- Carries the rider's cushion between the two seat rails of a folding wheelchair.
- Rails: 25 mm tubes, 390 mm long, with axes 340 mm apart when open and 103 mm apart when folded.
- Each rail has six M5 threads along its top, 72 mm apart and centred on its length.
- A sewn edge strip and a metal batten lie over each row of screws.
- Cushion on top: 410 x 325 mm.
- Load: 1,000 N spread over the cushion. Allow about 25 mm of sag.
- It must fold with the chair every day, and may get damp.
- 100 a year.

A rigid seat pan couldn't follow the rails as they close from 340 to 103 mm, so the seat is a single layer of fabric, 1.5 mm thick.

With 25 mm of sag the edge pull is about 1000 x 340 / (8 x 25) = 1,700 N, or 283 N at each of six screws. On a 5.5 mm hole in bare cloth that is 34 MPa of bearing pressure. The cloth must therefore share the load with the edge strip and the batten's clamping. The two rows of holes are 340 mm apart, like the threads, so the cloth starts flat, and 25 mm of sag takes about 8 x 25² / (3 x 340) = 5 mm of stretch, or 1.4%. A stiffer cloth sags less and pulls harder: at 15 mm of sag the edge pull is 2,800 N, or 472 N at each screw. The final cloth is to be chosen by a pull test, which must also show that it stretches this far at 1,700 N.

The piece is 390 mm long, like the rails, and 364 mm wide, which leaves 12 mm of cloth outside each row of holes. Corners have a 5 mm radius.

It is cut flat by laser. The cloth must be polyester or nylon: the heat then seals the edges, so they need no hem, and the twelve holes come in the same cut. Cloth with a PVC coating is ruled out, because it gives off hydrogen chloride under the laser.

CAD program (build123d, mm):

```python
"""Seat sling."""

from build123d import *

SIDES = (-1, 1)
CLEAR = {3: 3.4, 4: 4.5, 5: 5.5, 6: 6.6}
BRACE_Y = 170
SEAT_RAIL_LEN = 390
CLOTH = 1.5
SLING_HALF = 182
SLING_SCREWS = tuple(range(-180, 181, 72))


def seat_sling_outline():
    with BuildSketch() as sketch:
        RectangleRounded(SEAT_RAIL_LEN, 2 * SLING_HALF, 5)
        with Locations(*[(x, s * BRACE_Y) for x in SLING_SCREWS for s in SIDES]):
            Circle(CLEAR[5] / 2, mode=Mode.SUBTRACT)
    return sketch.sketch


with BuildPart() as sling:
    extrude(seat_sling_outline(), CLOTH)

result = sling.part
```
